Mains ballasts stand in a ventilated enclosure, and a straight wire pushed through any vent must not reach the terminals of the nearest one. Measure y inwards from the side wall's inner face, z from the base plate and x from the ballast's middle. The wall has forty 9 mm vents, between x = −107 and 113 and z = 9 and 76; the ceiling is at z = 87. The ballast's side is at y = 18 and its fixing ears end at x = ±89. Its 230 V terminals lie at x = ±60 to ±70, y = 23 to 53, z = 28 to 34. Cooling air must still pass freely, and the enclosure lifts straight off. The base plate can be tapped and ends at y = 0.1. One is fitted in each of 20 robots a year.

A flat screen would stop a wire going straight in but not one slanting in from the end vents. I add a return at each end, 40 mm deep, which reaches y = 54, just past the terminals. The panel is 188 mm long and passes outside the ballast's ears.

It stands at y = 14 to 16, so the terminals keep 7 mm from the metal. At 82 mm it is taller than the top vents, and it leaves 5 mm under the ceiling.

Air turns round the ends and over the top: 2 × 14 × 80 + 5 × 188 = about 3,200 mm². The vents total 40 × 63.6 = 2,540 mm², so the baffle isn't the throat.

It is one piece of 2 mm 5052 sheet, laser-cut with three bends. The foot turns towards the wall, where two M4 screws can be reached before the enclosure goes on, and stops 1 mm short of it. Reliefs at the lower corners keep the bends apart.

Screws alone would give the baffle no sure earth: its paint and the base plate's anodising both insulate. A loose 230 V core could then make it live, and it is the metal that a pushed wire touches. So each screw has a toothed M4 washer under its head, which bites through the paint. The screws are plain, without nylon patch or thread lock, so that metal meets metal. I ask the base plate's designer to have their two M4 holes tapped after anodising, which leaves the threads bare. The baffle must then measure at most 0.1 ohm to the base plate's earth stud.

CAD program (FreeCAD, mm):

```python
"""Vent baffle. Stands between the vents and the ballasts' terminals; origin under its outer face."""

import FreeCAD as App
import Part
from FreeCAD import Vector

CLEAR = {3: 3.4, 4: 4.5, 5: 5.5, 6: 6.6}
SHEET, BEND_R = 2, 2  # thickness and inside bend radius
SIDES = (-1, 1)
BAFFLE_L = 188
BAFFLE_H = 82
BAFFLE_RETURN = 40
BAFFLE_FOOT = 13
BAFFLE_SCREW = (72, 8.5)  # a toothed washer under each head earths the baffle


def folded(section, along):
    """A sheet with square bends, extruded from its section; a fourth number rounds that corner."""
    points = [Vector(*p[:3]) for p in section]
    solid = Part.Face(Part.makePolygon(points + points[:1])).extrude(along)
    for x, y, z, r in (p for p in section if len(p) > 3):
        middle = Vector(x, y, z) + along * 0.5
        solid = solid.makeFillet(r, [e for e in solid.Edges if e.CenterOfMass.isEqual(middle, 1e-4)])
    return solid


half, relief = BAFFLE_L / 2, BEND_R + 2 * SHEET
inner, outer_r = half - SHEET, BEND_R + SHEET

wall = folded([
    (-half, BAFFLE_RETURN, relief),
    (-half, 0, relief, outer_r),
    (half, 0, relief, outer_r),
    (half, BAFFLE_RETURN, relief),
    (inner, BAFFLE_RETURN, relief),
    (inner, SHEET, relief, BEND_R),
    (-inner, SHEET, relief, BEND_R),
    (-inner, BAFFLE_RETURN, relief),
], Vector(0, 0, BAFFLE_H - relief))

foot_half = half - 2 * relief
foot = folded([
    (-foot_half, -BAFFLE_FOOT, 0),
    (-foot_half, SHEET, 0, outer_r),
    (-foot_half, SHEET, 2 * relief),
    (-foot_half, 0, 2 * relief),
    (-foot_half, 0, SHEET, BEND_R),
    (-foot_half, -BAFFLE_FOOT, SHEET),
], Vector(2 * foot_half, 0, 0))

baffle = wall.fuse(foot).removeSplitter()
for s in SIDES:
    baffle = baffle.cut(Part.makeCylinder(CLEAR[4] / 2, SHEET, Vector(s * BAFFLE_SCREW[0], -BAFFLE_SCREW[1], 0)))

result = baffle
Part.show(result)
```
